Closing the back of a gripper's air cylinder and bolting the whole tool to its host are this part's two jobs. From the joint with the cylinder as datum, it enters a 44 mm bore and must stop the piston 7 mm ahead, against 957 N; a 10 mm screw head, 6 mm high, stands out of the piston's back. Four M5 x 80 screws on a 58 mm circle come from behind, their heads seated 26 mm back. A 4 mm dowel on the same circle, 30 degrees left of the top as seen from the jaws, stands 4 mm out of the cylinder and clocks the cover. The host's plate lies 35 mm back, with four M6 screws on a 54 mm circle, a 42 mm centring boss under 4 mm long and a 6 mm dowel. Two switches 24 mm long, for 8 mm T-grooves 10 mm each side of centre on the underside, must go in with the plate fitted, and an M5 fitting feeds air at 0.7 MPa on that side. Yearly need: 300.

The cover is turned from 6061-T6 and anodised. Its spigot, gland and air pocket are cut in one chucking and the centring recess in the other.

The 43.96 mm spigot centres in the bore, and its front face is the piston's stop. A 40 x 2 mm O-ring in a 40.8 mm groove seals it with 20% squeeze. The pocket, 24 mm wide and 15.5 mm deep, clears the screw head and receives air from the port.

Counterbores 9 mm deep sink the body screws' heads 4 mm below the mounting face. The M6 threads are 12 mm deep and stand 3 mm outside the 42 mm recess. A 28 mm pocket inside that recess saves about 28 g and leaves a 5.5 mm web to the air space.

Each T-groove opens into a bay 7 mm wide and 27 mm long. A switch drops in from below, and its lead leaves ahead of the plate.

The part in build123d (millimetres):

```python
"""Rear cover."""

import math
from build123d import *

PILOT_PLAY = 0.04  # play of a centring spigot
EDGE = 0.3  # broken edge
LEAD = 0.5  # lead-in of spigots and seats
CLEARANCE = {5: 5.5, 6: 6.6}
PITCH = {2.5: 0.45, 5: 0.8, 6: 1}
SCREW = 5
COUNTERBORE_D = 9.5
SCREW_ANGLE = 45
HEAD_L = 23
HOUSING_L = 48
BODY_D = 72
CYLINDER_L = 44
BORE = 44
BODY_PCD = 58
BODY_SCREW_L = 80
BODY_SCREW_GRIP = 10
COVER_L = 35
COVER_SPIGOT_L = 7
COVER_GLAND = (40.8, 2.7)
COVER_GLAND_LAND = 2.2
AIR_POCKET = (24, 15.5)
REAR_POCKET = (28, 21)
MOUNT_PCD = 54
MOUNT_SCREW = 6
MOUNT_THREAD_L = 12
MOUNT_RECESS = (42, 4)
MOUNT_DOWEL = (6, 7)
MOUNT_DOWEL_ANGLE = 67.5
FLAT = 33
PORT = 5
PORT_THREAD_L = 6
AIRWAY_D = 2.5
OPEN_PORT_AT = 121
GROOVE_X = 10
GROOVE_MOUTH = 5.3
GROOVE_LIP = 1.5
GROOVE_W = 6.5
GROOVE_DEPTH = 5
BAY = (7, 27)  # open rear end of each groove: the switch drops in here, and its lead comes out ahead of the mounting face
BAY_CORNER = 2.2
DOWEL_D = 4
DOWEL_L = 10
DOWEL_PRESSED = 6
DOWEL_SLIP_D = 4.1  # the pilots centre the body's sections; the dowels only clock them
DOWEL_ROOM = 1
COVER_DOWEL_ANGLE = 120
CYLINDER_AT = HEAD_L + HOUSING_L
COVER_AT = CYLINDER_AT + CYLINDER_L
REAR_AT = COVER_AT + COVER_L
BODY_SCREW_AT = CYLINDER_AT - BODY_SCREW_GRIP + BODY_SCREW_L
COVER_GLAND_Z = COVER_GLAND_LAND + COVER_GLAND[1] / 2
DOWN = (Align.CENTER, Align.CENTER, Align.MAX)


def polar(radius, angle):
    return radius * math.cos(math.radians(angle)), radius * math.sin(math.radians(angle))


def circle_of(pcd, start):
    """Four places on a pitch circle."""
    return [polar(pcd / 2, start + 90 * k) for k in range(4)]


BODY_SCREWS = circle_of(BODY_PCD, SCREW_ANGLE)
MOUNT_SCREWS = circle_of(MOUNT_PCD, 0)
COVER_DOWEL = polar(BODY_PCD / 2, COVER_DOWEL_ANGLE)
MOUNT_DOWEL_XY = polar(MOUNT_PCD / 2, MOUNT_DOWEL_ANGLE)
SLIP_HOLE_L = DOWEL_L - DOWEL_PRESSED + DOWEL_ROOM


def chamfered(corners):
    """The points of a closed half section. A corner is (diameter, z), with a third figure for its chamfer: one size, or (across, along)."""
    points = []
    for k, (d, z, *cut) in enumerate(corners):
        if not cut:
            points.append((d / 2, z))
            continue
        across, along = cut[0] if isinstance(cut[0], tuple) else cut * 2
        for d2, z2, *_ in (corners[k - 1], corners[(k + 1) % len(corners)]):
            points.append((d / 2 + math.copysign(across, d2 - d), z) if z2 == z else (d / 2, z + math.copysign(along, z2 - z)))
    return points


def half_section(corners):
    with BuildSketch(Plane.XZ) as section:
        Polygon(*chamfered(corners), align=None)
    return section.sketch


def gland(d, z, width, to_d):
    """Half section of a groove."""
    return half_section([(d, z - width / 2), (to_d, z - width / 2), (to_d, z + width / 2), (d, z + width / 2)])


def back(z):
    """A face that looks rearward."""
    return Plane((0, 0, z), x_dir=(1, 0, 0), z_dir=(0, 0, -1))


def on(face, places):
    """Places (x, y) of the piece on a front or back face."""
    return [face.location * Pos(x, y * face.z_dir.Z) for x, y in places]


def underside(z):
    return Pos(0, -FLAT, z) * Rot(90, 0, 0)


def drill_depth(size, thread_l):
    """A blind tapped hole is drilled 1.5 pitches past its thread."""
    return thread_l + 1.5 * PITCH[size]


def tapped_hole(size, thread_l):
    """The room of a blind tapped hole whose mouth is at z = 0."""
    core = size - PITCH[size]
    with BuildPart(mode=Mode.PRIVATE) as hole:
        revolve(half_section([(0, 0), (size, 0), (size, -thread_l), (core, -thread_l), (core, -drill_depth(size, thread_l)), (0, -drill_depth(size, thread_l))]), Axis.Z)
    return hole.part


def underside_section():
    """What the flat and the sensor grooves take from the round body."""
    with BuildSketch() as section:
        with Locations((0, -FLAT)):
            Rectangle(BODY_D, BODY_D, align=(Align.CENTER, Align.MAX))
        with Locations((-GROOVE_X, -FLAT), (GROOVE_X, -FLAT)):
            Rectangle(GROOVE_MOUTH, GROOVE_DEPTH, align=(Align.CENTER, Align.MIN))
            with Locations((0, GROOVE_LIP)):
                Rectangle(GROOVE_W, GROOVE_DEPTH - GROOVE_LIP, align=(Align.CENTER, Align.MIN))
    return section.sketch


COVER_SECTION = [
    (0, COVER_SPIGOT_L - AIR_POCKET[1]), (AIR_POCKET[0], COVER_SPIGOT_L - AIR_POCKET[1]), (AIR_POCKET[0], COVER_SPIGOT_L, LEAD),
    (BORE - PILOT_PLAY, COVER_SPIGOT_L, LEAD), (BORE - PILOT_PLAY, 0), (BODY_D, 0, LEAD), (BODY_D, -COVER_L, LEAD),
    (MOUNT_RECESS[0], -COVER_L, LEAD), (MOUNT_RECESS[0], MOUNT_RECESS[1] - COVER_L), (REAR_POCKET[0], MOUNT_RECESS[1] - COVER_L, EDGE),
    (REAR_POCKET[0], REAR_POCKET[1] - COVER_L), (0, REAR_POCKET[1] - COVER_L),
]

rear = back(-COVER_L)
with BuildPart() as cover:
    revolve(half_section(COVER_SECTION), Axis.Z)
    revolve(gland(COVER_GLAND[0], COVER_GLAND_Z, COVER_GLAND[1], BORE), Axis.Z, mode=Mode.SUBTRACT)
    extrude(underside_section(), -COVER_L, mode=Mode.SUBTRACT)
    with BuildSketch(Plane.XZ.offset(FLAT)):
        with Locations((-GROOVE_X, -COVER_L), (GROOVE_X, -COVER_L)):
            RectangleRounded(BAY[0], 2 * BAY[1], BAY_CORNER)
    extrude(amount=-GROOVE_DEPTH, mode=Mode.SUBTRACT)
    with Locations(*on(rear, BODY_SCREWS)):
        CounterBoreHole(CLEARANCE[SCREW] / 2, COUNTERBORE_D / 2, REAR_AT - BODY_SCREW_AT)
    with Locations(*on(rear, MOUNT_SCREWS)):
        add(tapped_hole(MOUNT_SCREW, MOUNT_THREAD_L), mode=Mode.SUBTRACT)
    with Locations(*on(rear, [MOUNT_DOWEL_XY])):
        CounterSinkHole(MOUNT_DOWEL[0] / 2, MOUNT_DOWEL[0] / 2 + EDGE, MOUNT_DOWEL[1], 90)
    with Locations(COVER_DOWEL):
        CounterSinkHole(DOWEL_SLIP_D / 2, DOWEL_D / 2 + EDGE, SLIP_HOLE_L, 90)
    with Locations(underside(COVER_AT - OPEN_PORT_AT)):
        add(tapped_hole(PORT, PORT_THREAD_L), mode=Mode.SUBTRACT)
        Cylinder(AIRWAY_D / 2, FLAT, align=DOWN, mode=Mode.SUBTRACT)

result = cover.part
```
